Needed: the neck that carries a drilling head of about 6.6 kg on a machine's quill. Heights run from its rear end.

- A split bush, 54.96 mm outside and 35 mm long, lies inside from height 0; the 48 mm quill fills it and ends level with it.
- 1.6 kN of feed passes from the quill's end into this part.
- A clamp ring, bore 64 mm and 16 mm high, surrounds it from height 0 and must be able to squeeze the bush.
- A 4 mm screw passes from ring to bush at height 8.
- The head's housing begins at height 65, with a pocket 66 mm across and 4 mm deep. Four M5 screws come from the housing on a 54 mm circle, reaching back to height 57; a 4 mm dowel sits on the same circle, 45° from a screw.
- A 28 mm driver spins inside from height 45.
- 120 a year; keep it light.

Two jobs meet here: a flexible clamp at the rear and a solid seat for thrust and screws in front. Aluminium 6061 keeps it light. It is turned from bar, then slit and drilled.

The rear bore is 55 mm by 35 mm. There it steps down to 42 mm, and the quill's end stands on that shoulder. After the edge break the contact ring is 48/43 mm, so 1.6 kN makes 4.5 MPa. The 42 mm throat also clears the spinning driver by 7 mm all round.

Two opposite slits, 2 mm wide and 30 mm deep, let the 4.5 mm wall close. They run 14 mm past the ring, so the halves can bend, and stop 5 mm short of the shoulder.

Outside, the diameter grows from 63.96 to 65.9 mm at height 16, which stops the ring. The front end reaches height 69 to enter the pocket. Its M5 threads are 14 mm deep, midway in the thick wall. A 4.5 mm side hole passes the screw.

The model, in build123d:

```python
"""Collar."""

from math import cos, radians, sin, tan
from build123d import *

LOCATE = 0.04  # H7/g6 spigots; comes off the shaft
EASY = 0.1  # H8/e8 spigots that come apart or share their joint with pins
PRESS = 0.02
EDGE = 0.5  # edge breaks and lead-ins
MOUTH = 0.3  # lead-in of small holes and shaft ends
CLEARANCE = {4: 4.5, 5: 5.5, 6: 6.6}
PITCH = {3: 0.5, 4: 0.7, 5: 0.8, 6: 1}
DOWEL_D = 4
FLAT_TURN = 45  # from a slit to the nearest M5 thread, and to the side hole
Z_REAR = 65
RING_BORE = 64
RING_H = 16
SLIT = 2
COLLAR_D, COLLAR_SUNK = 66, 4
COLLAR_H = Z_REAR + COLLAR_SUNK
COLLAR_BORE, COLLAR_DEPTH, COLLAR_THROAT = 55, 35, 42  # the split bush's seat, 55 H7 x 35
COLLAR_SLIT = 30
COLLAR_SCREW_R, COLLAR_DOWEL_ANGLE = 27, 45
RING_SCREW_L = 12
ON = (Align.CENTER, Align.CENTER, Align.MIN)


def polar(radius, angle):
    return radius * cos(radians(angle)), radius * sin(radians(angle))


def circle_of(radius, count, first=0):
    return [polar(radius, first + 360 / count * k) for k in range(count)]


COLLAR_THREADS = circle_of(COLLAR_SCREW_R, 4, FLAT_TURN)  # for the housing's M5 screws; angles count from a slit
COLLAR_PIN = [polar(COLLAR_SCREW_R, COLLAR_DOWEL_ANGLE + FLAT_TURN)]
TAPPED = {3: (8, 10), 4: (10, 12.5), 5: (14, 17)}
DOWEL_HOLE = (10.5, 12)


def turned(points):
    """The half section of a round piece, from (diameter, z) corners."""
    with BuildSketch(Plane.XZ) as section:
        Polygon(*[(d / 2, z) for d, z in points], align=None)
    return section.sketch


def drilled(d, depth, core=None, core_depth=None, mouth=MOUTH):
    """A blind hole down from z = 0: chamfer, thread or reamed length, and the drill's length and 140 degree point."""
    core, core_depth = core or d, core_depth or depth
    steps = [(d, -depth), (core, -depth)] if core_depth > depth else []
    with BuildPart(mode=Mode.PRIVATE) as hole:
        revolve(turned([(0, 0), (d + 2 * mouth, 0), (d, -mouth), *steps, (core, -core_depth), (0, -core_depth - core / 2 * tan(radians(20)))]), Axis.Z)
    return hole.part


def tapped(d, depths=None):
    thread, drill = depths or TAPPED[d]
    return drilled(d, thread, d - PITCH[d], drill, 0.1)


def reamed(d, depths):
    return drilled(d, depths[0], round(d) - 0.2, depths[1])


def lead_in(d, z, way, size=MOUTH):
    """The two corners of a hole's chamfered mouth at z, running in along way."""
    return [(d + 2 * size, z), (d, z + way * size)]


def top(points, z):
    return [Pos(x, y, z) for x, y in points]


COLLAR_HOLE_AT = Rot(0, 0, FLAT_TURN) * Pos(0, RING_BORE / 2, RING_H / 2) * Rot(-90, 0, 0)


def start(d, z, size=EDGE):
    """An outside edge, broken, where a diameter begins."""
    return [(d - 2 * size, z), (d, z + size)]


def finish(d, z, size=EDGE):
    """An outside edge, broken, where a diameter ends."""
    return [(d, z - size), (d - 2 * size, z)]


def run_out(d, z, size=EDGE):
    """A bore's chamfered upper mouth."""
    return lead_in(d, z, -1, size)[::-1]


def round_piece(outside, inside):
    """The half section between an outside and an inside line."""
    return turned([*outside, *inside[::-1]])


COLLAR_OUTSIDE = [*start(RING_BORE - LOCATE, 0), (RING_BORE - LOCATE, RING_H), *start(COLLAR_D - EASY, RING_H, MOUTH), *finish(COLLAR_D - EASY, COLLAR_H)]
COLLAR_INSIDE = [*lead_in(COLLAR_BORE, 0, 1, EDGE), (COLLAR_BORE, COLLAR_DEPTH), *lead_in(COLLAR_THROAT, COLLAR_DEPTH, 1, EDGE), *run_out(COLLAR_THROAT, COLLAR_H)]

with BuildPart() as collar:
    revolve(round_piece(COLLAR_OUTSIDE, COLLAR_INSIDE), Axis.Z)
    Box(2 * COLLAR_D, SLIT, COLLAR_SLIT, align=ON, mode=Mode.SUBTRACT)
    with Locations(*top(COLLAR_THREADS, COLLAR_H)):
        add(tapped(5), mode=Mode.SUBTRACT)
    with Locations(*top(COLLAR_PIN, COLLAR_H)):
        add(reamed(DOWEL_D - PRESS, DOWEL_HOLE), mode=Mode.SUBTRACT)
    with Locations(COLLAR_HOLE_AT):
        Cylinder(CLEARANCE[4] / 2, RING_SCREW_L, mode=Mode.SUBTRACT)

result = collar.part
```
